We need the friction face for a vacuum pad that lifts stone slabs, 150 a year. It is glued to the flat underside of a 760 x 350 plate with R50 corners. A groove for the seal runs round that plate, its inner edge 25 mm from the rim. The sponge seal is 20 high in a groove 12 deep, and your part must stop its squeeze at 25 %.

Measured from the plate's middle, the suction port is at x = 244, y = 0. A mesh disc, 30 across, lies flush in the plate there and needs its rim held, with at least 20 mm left open. Air from the whole sealed area must reach the port even when the face is pressed flat. Vacuum presses it on the stone with 12.7 kN. An upright slab drags on it with 2.9 kN. Expect water, grit and sawn stone.

The seal may shrink from 20 to 15 mm, and 12 of that lies in the groove, so the face is 3 mm thick. I cut it from NBR sheet, which needs no mould.

The outline is 700 x 290 with R20 corners. That leaves a 5 mm channel between the face and the groove, all the way round. A 5 mm slot through the full thickness joins this channel to the port and runs out at the near end, so contact with the stone can't close the path.

The port hole is 24 mm, so the face covers the mesh disc's rim by 3 mm all round except at the slot. Engraved grooves, 0.6 wide and 0.3 deep, lie at 45 degrees to the edges, cross at right angles in a diamond pattern and run out into the channel. They give trapped air and water a way out and take little from the contact area that carries the upright slab.

The part in FreeCAD (millimetres):

```python
"""Pad face, drawn upside down: z = 0 is the side glued to the plate, and the grooved side that meets the stone looks up."""

import math
import FreeCAD as App
import Part
from FreeCAD import Vector

PAD_L = 760
PAD_W = 350
PAD_R = 50
FACE_T, FACE_INSET, FACE_PORT, FACE_SLOT = 3, 30, 24, 5  # the slot joins the port to the channel inside the gasket
TREAD_PITCH, TREAD_GROOVE, TREAD_DEPTH = 36, 0.6, 0.3
PORT_X = 244


def pad_block(inset, height):
    length, width = PAD_L - 2 * inset, PAD_W - 2 * inset
    block = Part.makeBox(length, width, height, Vector(-length / 2, -width / 2, 0))
    corners = [e for e in block.Edges if e.BoundBox.ZLength > height / 2]
    return block.makeFillet(PAD_R - inset, corners)


def tread_lines():
    """The grooves of the diamond pattern, from end to end; they run out into the channel inside the gasket."""
    half_l, half_w = PAD_L / 2 - FACE_INSET + 1, PAD_W / 2 - FACE_INSET + 1
    lines = []
    for k in range(-int((half_l + half_w) / TREAD_PITCH) + 1, int((half_l + half_w) / TREAD_PITCH)):
        x = k * TREAD_PITCH
        low, high = max(-half_w, -half_l - x), min(half_w, half_l - x)
        lines += [((x + low, side * low), (x + high, side * high)) for side in (1, -1)]
    return lines


face = pad_block(FACE_INSET, FACE_T)
face = face.cut(Part.makeCylinder(FACE_PORT / 2, FACE_T, Vector(PORT_X, 0, 0)))
face = face.cut(Part.makeBox(PAD_L / 2, FACE_SLOT, FACE_T, Vector(PORT_X, -FACE_SLOT / 2, 0)))
for hand in (0, 1):
    grooves = []
    for start, end in tread_lines()[hand::2]:
        groove = Part.makeBox(math.dist(start, end), TREAD_GROOVE, 2 * TREAD_DEPTH, Vector(0, -TREAD_GROOVE / 2, 0))
        groove.rotate(Vector(0, 0, 0), Vector(0, 0, 1), -45 if hand else 45)
        groove.translate(Vector(start[0], start[1], FACE_T - TREAD_DEPTH))
        grooves.append(groove)
    face = face.cut(grooves).removeSplitter()

result = face
Part.show(result)
```
